- The underside of a computer keyboard. Datum: x from the middle, y from the keyboard's front face, z from the desk.
- Circuit board: 384 x 168 x 1.6 mm, y = 18 to 186, underside z = 9.9. Eight 3.2 mm holes at x = ±60 and ±180, y = 24 and 165. Leads and clips stick out up to 1.6 mm below.
- Key rows at y = 44, 63, 82, 101, 120 and 153; one large key has its switch at y = 91.5, and four small ones have theirs at 127, 138 and 149.
- Upper shell: 406 x 196 outside, 2 mm walls, lower edge z = 15.5. Its bosses stand on the board over the eight holes, for 2.9 x 9.5 screws with heads 5.5 x 2.4.
- Cable sleeve: 6 mm neck through the rear wall at x = 67, centre z = 19.8.
- Stick-on feet, 3.5 high.
- Hard keystrokes: 40 N. 30,000 a year.

A wide, shallow tray that must hold a board flat suits an ABS moulding with 2 mm walls. The rim is 401.4 x 191.4 mm, so it nests in the upper shell with 0.3 mm play. It rises to z = 16.8, which is exactly the underside of the cable's neck, and so closes the notch below it. The flanks slope in by 7 mm toward the floor. Their inside slopes in by 6.1 mm, which makes them 2 mm thick from floor to rim; with only 5 mm they would thin to 1.1 mm at the floor's edge.

The floor's inside is at z = 5.5, which leaves 4.4 mm under the board for the leads. Eight bosses and four long ribs carry the board at z = 9.9. The ribs run between the key rows, at y = 53.5, 72.5, 110.5 and 145.5; none runs at 91.5, where the large key's leads come through.

The screws sit in wells 4.4 mm deep, so their heads stay hidden, and 5.9 mm of thread reaches the upper bosses.

The part in FreeCAD (millimetres):

```python
"""Lower shell."""

import math

import FreeCAD as App
import Part
from FreeCAD import Vector

PCB = 1.6
KB_W = 406
KB_D = 196
KB_WALL = 2
KB_FOOT = 3.5
KB_RIM, KB_INSET = 16.8, 7
KB_BOARD = (-192, 192, 18, 186)
KB_BOARD_TOP = 11.5
KB_SCREWS = [(x, y) for x in (-180, -60, 60, 180) for y in (24, 165)]
KB_RIBS, KB_SCREW_SEAT = (53.5, 72.5, 110.5, 145.5), 7.9
DRAFT = 1


def rounded_rectangle(width, depth, radius, centre):
    """A horizontal rectangular wire with rounded corners."""
    x, y = width / 2 - radius, depth / 2 - radius
    corners = [(x, y, 0), (-x, y, 90), (-x, -y, 180), (x, -y, 270)]
    arcs = [
        Part.makeCircle(radius, centre + Vector(cx, cy, 0), Vector(0, 0, 1), angle, angle + 90)
        for cx, cy, angle in corners
    ]
    edges = []
    for i, arc in enumerate(arcs):
        before = arcs[i - 1]
        start = before.valueAt(before.LastParameter)
        end = arc.valueAt(arc.FirstParameter)
        edges += [Part.makeLine(start, end), arc]
    return Part.Wire(edges)


def tray_body(inset):
    """The outside of the lower shell, which nests in the upper, or with an inset the room inside."""
    rim = KB_WALL + 0.3 + inset
    sections = []
    # 0.45 suits the flanks' slope: it keeps them as thick as the floor
    for z, more in ((KB_FOOT + inset, KB_INSET - 0.45 * inset), (KB_RIM - 2.5 + inset / 3, 0.05), (KB_RIM, 0)):
        section = rounded_rectangle(
            KB_W - 2 * (rim + more),
            KB_D - 2 * (rim + more),
            4 - inset,
            Vector(0, KB_D / 2, z),
        )
        sections.append(section)
    return Part.makeLoft(sections, True, True)


floor, under = KB_FOOT + KB_WALL, KB_BOARD_TOP - PCB
height = under - floor
spread = height * math.tan(math.radians(DRAFT))  # the bosses and ribs are wider at the floor

# the board lies on these bosses and ribs
bosses = [Part.makeCone(4.8 + spread, 4.8, height, Vector(x, y, floor)) for x, y in KB_SCREWS]
ribs = []
half_length, half_width = (KB_BOARD[1] - KB_BOARD[0] - 10) / 2, 1 / 2
for y in KB_RIBS:
    # a wedge narrows along y, so it is turned upright
    rib = Part.makeWedge(
        -half_length - spread, 0, -half_width - spread, -half_width, -half_length,
        half_length + spread, height, half_width + spread, half_width, half_length,
    )
    rib.rotate(Vector(0, 0, 0), Vector(1, 0, 0), 90)
    rib.translate(Vector(0, y, floor))
    ribs.append(rib)

# screw heads go in from below
seat_depth = KB_SCREW_SEAT - KB_FOOT
seat_spread = seat_depth * math.tan(math.radians(DRAFT))
seats = [Part.makeCone(3.2 + seat_spread, 3.2, seat_depth, Vector(x, y, KB_FOOT)) for x, y in KB_SCREWS]
screw_holes = [Part.makeCylinder(3.2 / 2, under, Vector(x, y, 0)) for x, y in KB_SCREWS]

result = (
    tray_body(0)
    .cut(tray_body(KB_WALL))
    .fuse(bosses + ribs)
    .cut(seats)
    .cut(screw_holes)
)
Part.show(result)
```
